In an optical encoder, a glass disc must turn flat and centred under a fixed sensor. This hub joins the disc to the encoder's shaft. Datum: the face of the bearing it rests against.

- Shaft: 14.98 mm, ending 4.5 mm from the datum; the hub is glued on.
- The bearing's inner ring is 17.9 mm outside. The hub may touch only this ring.
- A fixed rim round the bearing, 24 to 30 mm in diameter, stands 0.5 mm past the datum.
- Disc: 20 mm bore, 34 mm outside, 1 mm thick, glued on.
- The sensor's face is 5.5 mm from the datum and needs 1 mm to the disc.
- Nothing may stand above the disc.
- 1,500 rpm, clean and dry; 400 a year.

The sensor fixes the disc's top at 4.5 mm and its seat at 3.5 mm. What remains is to carry the disc flat without touching anything that stands still.

A nose 17.5 mm across and 1 mm high rests on the inner ring alone. It lifts the hub's flange 0.5 mm clear of the fixed rim. The flange is 28 mm across and 2.5 mm thick, and gives the glass a glued ring 4 mm wide. A 19.9 mm spigot centres the disc with 0.1 mm of play and ends level with its top.

The bore is 15.01 mm, so the hub slides on with 0.03 mm for the glue. Aluminium 6061 is light and turns cleanly. The hub is parted from bar, and its nose is turned afterwards.

The part in CadQuery (millimetres):

```python
"""Disc hub."""

import cadquery as cq

ENCODER_BEARING = (15, 24, 5, 17.9)
SLIP = 0.03
BOND = 0.02
SLEEVE_SHOULDER_D = 17.5
DISC_HUB_D = 28
DISC_HUB_NOSE = 1
DISC_HUB_T = 2.5
CODE_BORE = 20
CODE_T = 1
DISC_HUB_L = DISC_HUB_NOSE + DISC_HUB_T + CODE_T

SLEEVE_SEAT_D = ENCODER_BEARING[0] - BOND
DISC_SEAT_AT = DISC_HUB_NOSE + DISC_HUB_T
DISC_HUB_PROFILE = [
    (SLEEVE_SEAT_D + SLIP, 0), (SLEEVE_SHOULDER_D, 0), (SLEEVE_SHOULDER_D, DISC_HUB_NOSE), (DISC_HUB_D, DISC_HUB_NOSE), (DISC_HUB_D, DISC_SEAT_AT),
    (CODE_BORE - 0.1, DISC_SEAT_AT), (CODE_BORE - 0.1, DISC_HUB_L), (SLEEVE_SEAT_D + SLIP, DISC_HUB_L),
]

hub = (
    cq.Workplane("XZ")
    .polyline([(d / 2, z) for d, z in DISC_HUB_PROFILE])
    .close()
    .revolve(360, (0, 0), (0, 1))
    .faces("<Z").edges(cq.selectors.RadiusNthSelector(0)).chamfer(0.3)
    .faces(">Z").edges(cq.selectors.RadiusNthSelector(-1)).chamfer(0.3)
)

result = hub
```
